Job: the middle bone of a robot finger. It hinges on the first bone, carries the fingertip, and is turned by a link that pushes on its heel.

Origin at the lower hinge, y toward the tip, x toward the gripping side.
- Lower hinge (0, 0) and tip hinge (0, 29): each turns on a brass bush of 3.47 mm diameter and 3.7 mm length, clamped between flanges.
- Link pin at (0.7, -9.2): an M2 screw clamps the link's bush against this part's outer face. There is no access for a nut behind it.
- The fingertip lies beside the inner face, 0.9 mm off. Its heel is a 3 mm radius round, centred at (-3.7, 20.8) when the finger is straight. It must not swing much further toward the grip side.

With the finger blocked, the link pushes with 10 N. Pupils handle it daily. Make 4,000 a year without tooling.

The link's 10 N on a 9.2 mm lever bends the segment with 92 N mm at most. At the waist, 8.2 mm wide with a 2.2 mm hole, a 3.5 mm sheet has 38 mm³, so 2.4 MPa. Acrylic carries that easily, and laser cutting needs no mould.

The bush length fixes the sheet at 3.5 mm, which leaves 0.1 mm on each face. Cast sheet varies by a tenth of its thickness, and at 3.85 mm it would jam between the flanges of the 3.7 mm bush. So the sheet is sorted to 3.35 to 3.65 mm before cutting, which leaves at least 0.05 mm in all. A laser edge is too rough and tapered for a bearing, so both hinge bores are drilled and reamed to 3.5 mm, giving 0.03 mm of play.

The heel hole is tapped M2 in the sheet, so the link's screw needs no nut. A 3.2 mm radius leaves 2.2 mm of wall round it.

A 2.2 mm hole at (0, 16.8) takes a stop screw with a 4 mm nut on the inner side. The fingertip's heel clears that nut by 0.2 to 0.5 mm when straight and lands on it if pushed back.

CAD program (CadQuery, mm):

```python
"""Finger middle segment."""

import math
import cadquery as cq

ACRYLIC = 3.5  # black cast sheet
M2_HOLE = 2.2
JOINT_HOLE = 3.5
BORE_CHAMFER = 0.2
MIDDLE_L, MIDDLE_HEEL = 29, (0.7, -9.2)
MIDDLE_HUB, MIDDLE_HEEL_R, MIDDLE_END_R = (0.3, 0, 5.3), 3.2, 4.8
MIDDLE_FRONT, MIDDLE_BACK = (64.4, 16, -60), (-63.8, 16, -60)
MIDDLE_STOP = (0, 16.8)  # the tip's heel meets this screw's nut just past straight


def wrap(circles):
    """A closed outline that runs counter-clockwise round circles (x, y, radius); a negative radius makes a hollow."""
    normals = [math.atan2(b[1] - a[1], b[0] - a[0]) - math.acos((a[2] - b[2]) / math.dist(a[:2], b[:2]))
               for a, b in zip(circles, circles[1:] + circles[:1])]
    runs = []
    for (x, y, r), come, go in zip(circles, normals[-1:] + normals[:-1], normals):
        turn = (go - come) % math.tau if r > 0 else -((come - go) % math.tau)
        runs.append([(x + r * math.cos(come + k * turn), y + r * math.sin(come + k * turn)) for k in (0, 0.5, 1)])

    outline = cq.Workplane("XY").moveTo(*runs[-1][-1])
    for start, middle, end in runs:
        outline = outline.lineTo(*start).threePointArc(middle, end)
    return outline.close()


def make_finger_middle_segment():
    circles = [(*MIDDLE_HEEL, MIDDLE_HEEL_R), MIDDLE_HUB, MIDDLE_FRONT, (0, MIDDLE_L, MIDDLE_END_R), MIDDLE_BACK, MIDDLE_HUB]
    return (
        wrap(circles)
        .extrude(ACRYLIC)
        .faces(">Z")
        .workplane(origin=(0, 0, 0))
        .tag("top")
        .pushPoints([(0, 0), (0, MIDDLE_L)])
        .cskHole(JOINT_HOLE, JOINT_HOLE + 2 * BORE_CHAMFER, 90)
        .workplaneFromTagged("top")
        .pushPoints([MIDDLE_HEEL])
        .hole(2)
        .workplaneFromTagged("top")
        .pushPoints([MIDDLE_STOP])
        .hole(M2_HOLE)
    )


result = make_finger_middle_segment()
```
